- The part lies between a thyristor chip and the copper strip that takes its current away. It must protect the silicon from the copper's expansion.
- Two chips per module use the same part: 200,000 a year.
- Datum: centre of the chip's top face. The chip is 10.3 mm square, and its rim is up to 1200 V from the cathode.
- Cathode pad: 8.6 mm square, less the corner where x and y both exceed 2.2. In that corner sits the gate pad, 1.6 mm square, centred at (3.5, 3.5).
- On one chip the strip covers x -4 to 0, y -4 to 1.8, and a trigger post with a 1.2 mm head stands at (2.8, 0).
- On the other the strip covers x -1.8 to 4, y -4 to 0, and the post stands at (0, 2.8).
- 79 A rms; 1.5 kA for 10 ms in a fault.
- Silicon up to 125 °C, several warm-ups a day for ten years, under gel.

Expansion decides the material. Over 8 mm and 100 K, copper outgrows silicon by 14 x 10⁻⁶ x 8 x 100 = 0.011 mm. Molybdenum, at about 5 ppm/K against 3, outgrows it by under 0.002 mm, so the solder on the chip is strained far less at each warm-up.

The plate is blanked from 0.4 mm sheet and nickel-plated, because bare molybdenum doesn't take solder.

It is 8 mm square, which keeps it 0.3 mm inside the cathode pad's outer edge and 1.15 mm from the chip's rim. A 2 mm square notch frees the gate corner, with 0.7 mm from its edges to the gate pad. About 60 mm² remains to feed the pad, against some 23 mm² directly under the strip.

The outline is symmetrical about the diagonal through the notch. Both strip positions and both post positions fall on solid metal, so one blanking die serves both chips. All corners have a 0.5 mm radius.

The model, in OpenSCAD:

```openscad
// Cathode plate. Keeps the copper's expansion off the silicon; its notch leaves the gate free.

$fn = 96;

TRACK_R = 0.5;
CAP = 8;
CAP_NOTCH = 2;
MOLY_T = 0.4;
CATHODE_PLATE = [for (p = [
    [0, 0], [CAP, 0], [CAP, CAP - CAP_NOTCH], [CAP - CAP_NOTCH, CAP - CAP_NOTCH], [CAP - CAP_NOTCH, CAP], [0, CAP]])
    [p.x - CAP / 2, p.y - CAP / 2]];

// Rounds every corner of a profile, outer and inner, to radius r
module rounded(r) {
    offset(r = r) offset(r = -2 * r) offset(delta = r) children();
}

module piece(outline, thickness) {
    linear_extrude(height = thickness)
        rounded(TRACK_R) polygon(outline);
}

piece(CATHODE_PLATE, MOLY_T);
```
